Please design the deck that closes the top of a 350 mm round robot vacuum, 50,000 a year. Datum: robot's centre at floor level, front is -y, millimetres.

Eight chassis posts meet it at (±152.5, 22), (±34, -118), (±108, 108) and (±45, 151), z 58, with screws from below. Boards and plugs underneath reach z 74, the wheel housings z 75.3, the light shrouds on two rear sensor boards z 75.8. A panel of radius 158.5 lies on it at z 83.5, open over the pods and the lid; pockets in its underside, up to z 84.15, clear the lid's pins. The dust bin, 176 wide over its latches, from y 95 back to radius 142, lifts out through it. The bin's lid turns on 4.4 pins at y 91, z 81.8, out to x ±101. Two brush pods, 33 wide and 47 long, 44° off forward, slide inward from radius 166 to 150; their 71 long caps' undersides are at z 83.6. Side bumpers turn on 5 mm pivots at (±152.5, 0). At full stroke the front bumper's flange, radius 152, strikes at x ±64 to ±74, 60 N a side. The deck also carries the display board, five sensor boards, the side bumpers' switches and springs, the start button, a lid magnet and, on eight screws at radius 152.5, the rear bands. It backs the top edge of the bulkhead ahead of the bin, and stops the roller head when that has lifted by 7°.

One piece has to tie eight posts, two sliding pods, a lid and a bin opening together, so I mould it in PC-ABS. The deck is 2.5 mm thick, from z 76 to 78.5, 0.7 above the wheel housings and 0.2 above the shrouds. Ribs 1.8 mm thick at their tips rise 5 mm from it to carry the panel. Bosses reach down 18 mm to the posts.

Each pod slides in a raised recess with its floor at z 83, 0.6 below the cap. The slot through it is long enough for the 16 mm stroke. The recess is hollowed from below, which leaves its floor 2 mm thick. A hollow with a flat top would leave the sloping rim up to 4.5 mm thick, and it would sink where it shows. So the hollow rises under that slope, from z 81 to 83.7 at its outer edge, and about 2 mm is left there too. The lid's saddles are open at the top: the lid drops in and the panel then shuts the pins in. A wall round the bin's opening stiffens the deck where it is cut away.

Short ribs standing fore and aft meet the bumper's flange edge on, so the 60 N runs along the deck.

CAD program (CadQuery, mm):

```python
"""Upper frame."""

import math
import cadquery as cq

DRAFT, RIB_DRAFT = 1, 0.6
WALL, THIN, RIB = 2.5, 2, 1.5  # large shells, small shells, ribs
PILOT = 2.3
BOSS = 6
SMALL_PILOT, SMALL_CLEAR, SMALL_BOSS = 1.75, 2.6, 4.6  # for 2.2 thread-forming screws
SIDES = (1, -1)  # right, left
SUB_MICROSWITCH_LEVER_PITCH = 6.5  # between the mounting holes
TROUGH = 80.5
DECK_TOP = TROUGH - THIN
DECK = DECK_TOP - WALL
DECK_R, DECK_FRONT_R = 164, 146
FLANGE_R = 155  # inner edge of the bands, under the panel
FLANK_SEAM = (6, 9)  # y of the gap behind each flank
FLANK_WINDOW = (58.7, 62.5, 28, 14.5)  # bearing, height, wide, high
REAR_WINDOW = (123.5, 74.5, 44, 7)
DOCK_WINDOW = (180, *FLANK_WINDOW[1:])  # looks astern for the dock
FLANK_PIVOT, FLANK_PIVOT_D, FLANK_SWING = (152.5, 0), 5, 2.2
FLANK_PEG, FLANK_PEG_D = 66, 4  # bearing of the peg that stops it at both ends
FLANK_DECK_R = 162
FLANK_SWITCH = (152.4, 74.3, 72.7)
PANEL_TOP = 86
PANEL_R = 158.5
PANEL_LOW = PANEL_TOP - WALL
BUTTON_AT = (115.5, 3)
FLEXURE = (6, 1.2, 28)  # wide, thick, to its root
BUTTON_PEGS = [(-4, 32), (4, 32)]
LID_AXIS, TRUNNION_D, TRUNNION_END = (91, 81.8), 4.4, 101  # (y, z)
MAGNET_Y, MAGNET_D, MAGNET_H, MAGNET_FACE = 150.7, 5, 2, 81  # lid catch
BUMPER_TRAVEL = 4
BUMPER_STOP = (64, 74)  # from and to x: the deck takes the bumper's knock there
ARM_ANGLE, BRUSH_AT, ARM_TRAVEL = 44, 166, 16
BARREL_R = 16.5
RECESS_AT, RECESS_R, RECESS_LIP, RECESS_FLOOR_R, RECESS_FLOOR = -53, 24, 2.5, 18, 83
STAGE = 14  # between the centres of a pod's round ends
ROLLER_Z = 19
HOOD_R = 21
HEAD_AXIS = (80, 18)
HEAD_LIFT = 7
HEAD_STOPS = (-52, 60)
BULKHEAD_Y = 90
BULKHEAD_HALF = 91
BULKHEAD_TOP = 69.5
BIN_FRONT = 95
BIN_HALF = 85
BAY_FLOOR, BAY_HALF, BAY_FRONT, BAY_R = 72, 96.8, 80.8, 144.5
TOWERS = [(s * x, y) for x, y in ((152.5, 22), (34, -118), (108, 108), (45, 151)) for s in SIDES]  # the first two have collars that place the frame
DECK_CROSS_RIBS = [(86, -115), (80, -85), (130, -55), (136, 45), (128, 65)]  # half length, at y
DECK_LONG_RIBS = [(s * x, a, b) for x, a, b in ((20, -142, -55), (48, -135, -55), (20, 45, 80), (56, 45, 80), (70, -55, -14), (70, 20, 45), (112, 45, 90)) for s in SIDES] + [(-70, -15, 21), (-112, -55, 45)]  # at x, from y, to y
TOWER_TOP = 58
BAND_SCREW_R, REAR_SCREWS, RIM_SCREWS = 152.5, (109, 140), (151, 171)
DISPLAY_Z, DISPLAY_SCREWS = 79.3, [(-40, -29), (40, -29), (-49, 37), (49, 37), (86, 3)]
THIN_BOARD = 1
SIDE_HOLES = (-9.8, 9.8)
LOOKOUT_R, LOOKOUT_Z = 158, (58.5, 69.8)  # boards behind the flank and dock windows, and behind the rear ones
DISPLAY_PLUG = (22, -5, 0)
SWITCH_PITCH = SUB_MICROSWITCH_LEVER_PITCH
SWITCH_PEG, SWITCH_PILOT = 1.9, 1.35  # a peg places it, a 1.7 screw holds it
FLANK_SPRING = (0.45, 4.6, 14, 24, 16)


def tan(degrees):
    return math.tan(math.radians(degrees))


def bearing(radius, degrees):
    """The point at that radius and angle from forward."""
    return radius * math.sin(math.radians(degrees)), -radius * math.cos(math.radians(degrees))


def move(x, y, z=0):
    return cq.Location((x, y, z))


def turn_z(degrees):
    return cq.Location((0, 0, 0), (0, 0, 1), degrees)


def stadium(x0, x1, r, z0, z1, draft=DRAFT):
    """Two round ends on the x axis, true at z0; the sides lean in by draft toward z1, or out if that is negative."""
    end = r - abs(z1 - z0) * tan(draft)
    return (
        cq.Workplane(origin=((x0 + x1) / 2, 0, z0))
        .slot2D(x1 - x0 + 2 * r, 2 * r)
        .workplane(offset=z1 - z0)
        .slot2D(x1 - x0 + 2 * end, 2 * end)
        .loft(ruled=True)
        .val()
    )


def rib(x0, x1, y0, y1, root, tip, draft=RIB_DRAFT):
    """A rib, pad or blade of steel: true at its tip, thicker toward its root."""
    wide, deep, more = abs(x1 - x0), abs(y1 - y0), 2 * abs(tip - root) * tan(draft)
    return (
        cq.Workplane(origin=((x0 + x1) / 2, (y0 + y1) / 2, root))
        .rect(wide + more, deep + more)
        .workplane(offset=tip - root)
        .rect(wide, deep)
        .loft(ruled=True)
        .val()
    )


def box(x0, x1, y0, y1, z0, z1):
    return cq.Solid.makeBox(abs(x1 - x0), abs(y1 - y0), abs(z1 - z0), cq.Vector(min(x0, x1), min(y0, y1), min(z0, z1)))


def post(x, y, d, root, tip, draft=RIB_DRAFT):
    """A round boss or core pin: d across at its tip, thicker toward its root."""
    at, way, high = cq.Vector(x, y, root), cq.Vector(0, 0, math.copysign(1, tip - root)), abs(tip - root)
    if draft:
        return cq.Solid.makeCone(d / 2 + high * tan(draft), d / 2, high, at, way)
    return cq.Solid.makeCylinder(d / 2, high, at, way)


def pin(x, y, d, z0, z1):
    return post(x, y, d, z0, z1, 0)


def pilot(x, y, d, mouth, floor):
    """A cored hole for a thread-forming screw: d across at its mouth."""
    return post(x, y, d - 2 * abs(floor - mouth) * tan(RIB_DRAFT), mouth, floor)


def seat(x, y, d, mouth, floor, lead_in=0.4):
    """A straight bore for a bush or a pin, with a lead-in at its mouth."""
    neck = mouth + math.copysign(lead_in, floor - mouth)
    return pin(x, y, d, neck, floor).fuse(post(x, y, d, mouth, neck, 30))


def rod_x(y, z, d, x0, x1):
    return cq.Solid.makeCylinder(d / 2, abs(x1 - x0), cq.Vector(min(x0, x1), y, z), cq.Vector(1, 0, 0))


def segment(half, front, radius, z0, z1, draft=DRAFT):
    """The part of a disc behind y = front and within x = +-half, true at z0; its sides lean in toward z1."""
    lean = abs(z1 - z0) * tan(draft)
    disc = post(0, 0, 2 * (radius - lean), z0, z1, draft)
    return disc.intersect(rib(lean - half, half - lean, front + lean, 2 * radius, z0, z1, draft))


def bay(by, z0, z1, draft=DRAFT):
    return segment(BAY_HALF + by, BAY_FRONT - by, BAY_R + by, z0, z1, draft)


def group(shapes):
    return cq.Workplane().newObject(shapes)


ARMS = [turn_z(s * ARM_ANGLE - 90) * move(BRUSH_AT, 0) for s in SIDES]
LOOKOUTS = [(turn_z(s * window[0]) * move(0, -LOOKOUT_R), z) for window, z in zip((FLANK_WINDOW, REAR_WINDOW), LOOKOUT_Z) for s in SIDES]
LOOKOUTS += [(turn_z(DOCK_WINDOW[0]) * move(0, -LOOKOUT_R), LOOKOUT_Z[0])]
FLANK_SWUNG = move(*FLANK_PIVOT) * turn_z(-FLANK_SWING) * move(-FLANK_PIVOT[0], -FLANK_PIVOT[1])
FLANK_PEG_AT = bearing(BAND_SCREW_R, FLANK_PEG)
FLANK_SPRING_AT = (FLANK_PEG_AT[0] - 4, FLANK_PEG_AT[1])  # its outer end


def switch_posts(x, y, tip, root, seat):
    """A microswitch stands on two posts: a peg on the side of its lever's tip, and a screw on the other."""
    peg, screw, way = x + tip * SWITCH_PITCH / 2, x - tip * SWITCH_PITCH / 2, math.copysign(1, seat - root)
    return [post(peg, y, 3.6, root, seat), pin(peg, y, SWITCH_PEG, seat, seat + 3 * way), post(screw, y, 4, root, seat)]


def both(shapes):
    """Shapes on the right, and their mirror images on the left."""
    return [*shapes, *[shape.mirror("YZ") for shape in shapes]]


def spot(place, x, y):
    return (place * move(x, y)).toTuple()[0][:2]


def band_screws():
    return [bearing(BAND_SCREW_R, s * a) for a in (*REAR_SCREWS, *RIM_SCREWS) for s in SIDES]


DISPLAY_SLOT = (18, 8)  # the display's socket hangs through it
HEAD_LIFTED = move(0, *HEAD_AXIS) * cq.Location((0, 0, 0), (1, 0, 0), -HEAD_LIFT) * move(0, -HEAD_AXIS[0], -HEAD_AXIS[1])


def flank_fittings():
    """On the deck, for the right flank: the trough of its spring and the posts of its switch; then the holes for these, its pivot and its peg."""
    (x, y), half, (r, seat_z, _) = FLANK_SPRING_AT, FLANK_SPRING[1] / 2 + 0.3, FLANK_SWITCH
    end, turn, swung = x - FLANK_SPRING[-1], turn_z(FLANK_WINDOW[0]), spot(FLANK_SWUNG, *FLANK_PEG_AT)
    trough = [rib(end - RIB, x - 3.5, y + s * half, y + s * (half + RIB), DECK_TOP - 1, PANEL_LOW) for s in SIDES]
    trough += [rib(end - RIB, end - 0.03, y - half - 1, y + half + 1, DECK_TOP - 1, PANEL_LOW)]
    along = move(*FLANK_PEG_AT) * turn_z(math.degrees(math.atan2(swung[1] - FLANK_PEG_AT[1], swung[0] - FLANK_PEG_AT[0])))
    slot = box(-FLANK_PEG_D / 2 - 0.02, math.dist(swung, FLANK_PEG_AT) + FLANK_PEG_D / 2 + 0.02, -FLANK_PEG_D / 2 - 0.5, FLANK_PEG_D / 2 + 0.5, DECK, DECK_TOP).moved(along)
    holes = [slot, seat(*FLANK_PIVOT, FLANK_PIVOT_D + 0.25, DECK_TOP, DECK), pilot(SWITCH_PITCH / 2, -r, SWITCH_PILOT, seat_z, DECK_TOP).moved(turn)]
    return trough + [shape.moved(turn) for shape in switch_posts(0, -r, -1, DECK + 1, seat_z)], holes


def make_upper_frame():
    y, z = LID_AXIS
    lookouts = [[(*spot(place, x, 0), height + THIN_BOARD) for place, height in LOOKOUTS] for x in SIDE_HOLES]
    flank, flank_holes = flank_fittings()
    _, crown_y, crown_z = (HEAD_LIFTED * move(0, 0, ROLLER_Z)).toTuple()[0]

    frame = cq.Workplane(obj=post(0, 0, 2 * DECK_R, DECK, DECK_TOP, DRAFT))
    reach = 200
    between_arms = (
        cq.Workplane()
        .polyline([(0, 0), (-reach * tan(ARM_ANGLE), -reach), (reach * tan(ARM_ANGLE), -reach)])
        .close()
        .extrude(100)
        .cut(group([pin(0, 0, 2 * DECK_FRONT_R, 0, 100)]))
    )
    frame = frame.cut(between_arms)
    flank_room = box(100, 200, -130, FLANK_SEAM[1], DECK, DECK_TOP).cut(pin(0, 0, 2 * FLANK_DECK_R, DECK, DECK_TOP).moved(turn_z(90)))
    frame = frame.cut(group(both([flank_room])))  # room for the flanks
    frame = frame.cut(group([box(-30, 30, -RECESS_R + 0.3, RECESS_R - 0.3, DECK, DECK_TOP).moved(arm) for arm in ARMS]))

    # The recesses in which the arms' caps slide
    limit = post(0, 0, 2 * PANEL_R, DECK, PANEL_TOP, DRAFT)
    frame = frame.union(group([stadium(RECESS_AT, 30, RECESS_R, PANEL_TOP, DECK, -DRAFT).moved(arm).intersect(limit) for arm in ARMS]))
    slope = math.degrees(math.atan2(RECESS_R - RECESS_LIP - RECESS_FLOOR_R, PANEL_TOP - RECESS_FLOOR))
    recess = stadium(RECESS_AT, 30, RECESS_R - RECESS_LIP, PANEL_TOP, RECESS_FLOOR, slope)
    underside = stadium(RECESS_AT, 30, RECESS_R + 0.6, PANEL_TOP, RECESS_FLOOR - THIN, slope)  # THIN below the floor and the sloping rim
    hollow = stadium(RECESS_AT, 30, RECESS_R - THIN, DECK, RECESS_FLOOR + 1).cut(underside)  # rises under the slope, so that the rim doesn't sink
    opening = stadium(-STAGE - ARM_TRAVEL, 30, BARREL_R + 0.4, RECESS_FLOOR - THIN, PANEL_TOP, -DRAFT)
    for tool in (recess, hollow, opening):
        frame = frame.cut(group([tool.moved(arm) for arm in ARMS]))

    # Bin bay, lid saddles, ribs that carry the panel, and bosses
    frame = frame.union(group([bay(THIN, DECK, end) for end in (BAY_FLOOR - 2.2, PANEL_LOW)]))
    frame = frame.union(group(both([rib(BAY_HALF + 1, TRUNNION_END + 2, y - 5.5, y + 5.5, DECK_TOP - 1, PANEL_LOW)])))
    frame = frame.union(group([post(0, MAGNET_Y, MAGNET_D + 2.4, DECK_TOP - 1, MAGNET_FACE)]))
    pads = [rib(x, x + THIN, -150, -119, DECK, PANEL_LOW) for x in (BUMPER_STOP[0], BUMPER_STOP[1] - THIN)]
    pad_limit = post(0, BUMPER_TRAVEL, 2 * (FLANGE_R - 3.1), DECK, PANEL_LOW)
    frame = frame.union(group(both([pad.intersect(pad_limit) for pad in pads])))  # stop the bumper's flange

    keep_out = [stadium(RECESS_AT, 30, RECESS_R - 1, DECK, PANEL_TOP, 0).moved(arm) for arm in ARMS] + [bay(1, DECK, PANEL_TOP, 0)]
    keep_out += both([rib(120, 160, FLANK_PEG_AT[1] - 5, FLANK_PEG_AT[1] + 5, PANEL_TOP, DECK)])
    ring = post(0, 0, 2 * DECK_FRONT_R - 3, DECK_TOP - 1, PANEL_LOW).cut(post(0, 0, 2 * DECK_FRONT_R - 7, PANEL_LOW + 1, DECK_TOP - 2))
    ribs = [rib(-x, x, at - 0.9, at + 0.9, DECK_TOP - 1, PANEL_LOW) for x, at in DECK_CROSS_RIBS]
    ribs += [rib(at - 0.9, at + 0.9, a, b, DECK_TOP - 1, PANEL_LOW) for at, a, b in DECK_LONG_RIBS]
    frame = frame.union(group([ring.fuse(*ribs).cut(*keep_out)]))

    frame = frame.union(group([post(x, y, BOSS + 0.6, DECK + 1, TOWER_TOP) for x, y in TOWERS] + both(flank)))
    frame = frame.union(group([post(x, crown_y, 4, DECK + 1, crown_z + HOOD_R + THIN) for x in HEAD_STOPS]))
    lip = [(BULKHEAD_Y - a, b) for a, b in ((1.7, BAY_FLOOR - 1), (1.65, BULKHEAD_TOP - 2.5), (0.8, BULKHEAD_TOP - 2.5), (0.1, BULKHEAD_TOP - 1.3), (0.05, BAY_FLOOR - 1))]
    frame = frame.union(cq.Workplane("YZ", origin=(5 - BULKHEAD_HALF, 0, 0)).polyline(lip).close().extrude(2 * (BULKHEAD_HALF - 5)))  # backs the bulkhead's top edge against the gaskets
    frame = frame.union(group([rib(-0.8, 0.8, LOOKOUT_R - 1, DECK_R - 0.5, DECK + 1, LOOKOUT_Z[0] + THIN_BOARD + 0.4)]))  # vane between the two dock receivers
    frame = frame.union(group([post(x, y, SMALL_BOSS + 0.4, DECK + 1, end) for x, y in DISPLAY_SCREWS for end in (DISPLAY_Z, DECK - 3.5)]))
    frame = frame.union(group([post(BUTTON_AT[0], BUTTON_AT[1], 4, DECK + 1, DISPLAY_Z)]))
    shelf = PANEL_LOW - 0.2 - FLEXURE[1]
    frame = frame.union(group([post(BUTTON_AT[0] + x, BUTTON_AT[1] + y, d, DECK + 1, top, draft) for x, y in BUTTON_PEGS for d, top, draft in ((4.2, shelf, RIB_DRAFT), (2.5, PANEL_LOW - 0.1, 0))]))
    frame = frame.union(group([post(x, y, SMALL_BOSS + 0.4, DECK + 1, top) for x, y, top in lookouts[0]]))
    frame = frame.union(group([post(x, y, d, DECK + 1, top - k, draft) for x, y, top in lookouts[1] for d, k, draft in ((3.6, 0, RIB_DRAFT), (2, 2, 0))]))

    holes = [bay(0, PANEL_LOW, BAY_FLOOR), segment(BIN_HALF + 4.5, BIN_FRONT - 1.2, BAY_R - 1, BAY_FLOOR, BAY_FLOOR - 3)]
    holes += both([rod_x(y, z, TRUNNION_D + 0.3, BAY_HALF - 1, TRUNNION_END + 0.4), box(BAY_HALF - 1, TRUNNION_END + 0.4, y - TRUNNION_D / 2 - 0.15, y + TRUNNION_D / 2 + 0.15, z, PANEL_LOW)])
    holes.append(pin(0, MAGNET_Y, MAGNET_D + 0.06, MAGNET_FACE - MAGNET_H, MAGNET_FACE))
    holes += [pilot(x, y, PILOT, TOWER_TOP, TOWER_TOP + 9.5) for x, y in TOWERS] + [post(x, y, 3, DECK_TOP + 1, TOWER_TOP + 11) for x, y in TOWERS]
    holes += both(flank_holes) + [pin(x, y, SMALL_CLEAR, DECK, DECK_TOP) for x, y in band_screws()]
    holes += [pilot(x, y, SMALL_PILOT, DISPLAY_Z, DECK - 3.5) for x, y in DISPLAY_SCREWS]
    holes += [pilot(x, y, SMALL_PILOT, top, min(top + 14, DECK + 1)) for x, y, top in lookouts[0]]
    wide, deep = DISPLAY_SLOT
    lean = WALL * tan(DRAFT)
    mouth = cq.Sketch().rect(wide, deep).vertices().fillet(2)
    floor = cq.Sketch().rect(wide - 2 * lean, deep - 2 * lean).vertices().fillet(2 - lean)
    holes.append(cq.Workplane(origin=(DISPLAY_PLUG[0], DISPLAY_PLUG[1], DECK_TOP)).placeSketch(mouth, floor.moved(move(0, 0, -WALL))).loft(ruled=True).val())
    return frame.cut(group(holes))


result = make_upper_frame()
```
